- Closes a service window in a drone's belly, and takes heat from the motor controller that is bonded to its inner face.
- Datum: the window's middle, on the outer face; x across, y along, in mm.
- Window frame, of nylon: a recess of 44.8 × 104.8 with 4 mm corners, 1.5 deep. Behind it the opening is 40 × 86.
- Screw bosses for 2.2 mm tapping screws at x = ±15, y = ±47.5.
- Controller: 36 × 76, 110 g. It carries about 10 A in cruise and 37 A for short peaks, and leaves the aircraft together with this part.
- Air flows past outside. Rain and grit from landings.
- Landings reach 17 g, so 18 N from the controller.
- 150 needed a year.

Heat decides the material. A plastic cover would insulate the controller; aluminium spreads its heat over the whole outer face, 44 × 104 mm or 46 cm², in the passing air. I take 5052-H32 sheet, which resists rain well without a coating, and leave it bare.

Sheet of 1.5 mm fills the recess to its full depth. At 44 × 104 mm with 4 mm corners the plate has 0.4 mm of play all round and drops in without force.

Four 2.5 mm holes pass the tapping screws. They lie near the ends, beyond the controller's 76 mm, so the controller can be bonded flat over its full length. Four screws share 18 N in the hardest landing.

The laser cuts outline and holes, and tumbling takes off the burrs. There are no bends or threads.

The part in CadQuery (millimetres):

```python
"""Controller plate."""

import cadquery as cq

CLEAR = {2.2: 2.5, 3: 3.4, 4: 4.5, 5: 5.5}  # clearance holes by screw size
PORTS = {"controller": (850, 44, 104), "motor": (1251, 58, 152)}  # service plates in the belly: y of the middle, width, length
PORT_T = 1.5
PORT_CORNER = 4
PORT_LEDGE = (2, 9)

name = "controller"
_, wide, long = PORTS[name]

result = (
    cq.Workplane("XY")
    .rect(wide, long)
    .extrude(PORT_T)
    .edges("|Z")
    .fillet(PORT_CORNER)
    .cut(
        cq.Workplane("XY")
        .rarray(wide - 14, long - PORT_LEDGE[1], 2, 2)
        .circle(CLEAR[2.2] / 2)
        .extrude(PORT_T)
    )
)
```
